In a pipette an O-ring seals a sliding piston. Each stroke drags the ring along by up to 3 N, and it must not shift in its recess. Your part passes a spring's force on to it.

Measured upward from the top of the ring:
- The recess is 12.78 mm across and open at the top. Its edge is at 1.5 mm, on a boss 15.4 mm across.
- The piston, 10.1 mm across, runs through with 15.7 mm of stroke.
- The coil spring is 13 mm inside and 15 mm outside, 24.5 mm free, 1.06 N/mm. Its upper end is fixed at 19.3 mm. We want about 9 N on the ring.

All the force must reach the ring, also after wear. The part sees sample vapour and is autoclaved at 121 °C for 20 minutes. Plan for 30,000 a year.

Nine newtons from this spring means 8.5 mm of compression, so it must be 16 mm long. That puts its lower seat 3.3 mm above the ring.

A nose enters the recess and rests on the ring. It is 12.58 mm across with a 10.3 mm bore, which leaves 0.1 mm a side both to the recess and to the piston. The flange above it is 15.4 mm across and 1.2 mm thick. Its underside is 2.1 mm above the ring, 0.6 mm clear of the boss. So the flange cannot take the load, even if the ring settles a little.

A collar, 12.7 mm across and 1.6 mm high, centres the spring from inside. The bore opens slightly at the top to lead the piston in.

Polypropylene stands the vapour and 121 °C, and the load is small. It is injection moulded, parted on top of the flange, well away from the ring. The bore's core is drawn upward and leaves a second parting line at the inner edge of the face on the ring, so that edge must be kept free of flash.

CAD program (CadQuery, mm):

```python
"""Seal bush. Its nose rests on the O-ring and its flange is clear of the boss, so the seal spring keeps the ring from shuttling.

Z points up from the flange's underside, 2.1 mm above the top of the ring.
SEAL_Z (the ring's underside) and BUSH_Z (the flange's underside) are heights above a level 8.6 mm below the top of the ring.
"""

import cadquery as cq

PLAY = 0.2
PISTON_D = 10.1
CORD = 1.5
SEAL_Z = 7.1
GLAND_D = 12.78
BOSS_D = 15.4
BUSH_Z = 10.7
BUSH_T = 1.2
SPRING_GUIDE_R = 6.35

bore, r, low, top = (PISTON_D + PLAY) / 2, (GLAND_D - PLAY) / 2, SEAL_Z + CORD - BUSH_Z, BUSH_T + 1.6
bush = (
    cq.Workplane("XZ")
    .polyline([(bore, low), (r - 0.03, low), (r, 0), (BOSS_D / 2, 0), (BOSS_D / 2, BUSH_T), (SPRING_GUIDE_R, BUSH_T),
               (SPRING_GUIDE_R - 0.03, top), (bore + 0.3, top), (bore + 0.05, top - 0.8)])
    .close()
    .revolve(360, (0, 0, 0), (0, 1, 0))
)

result = bush
```
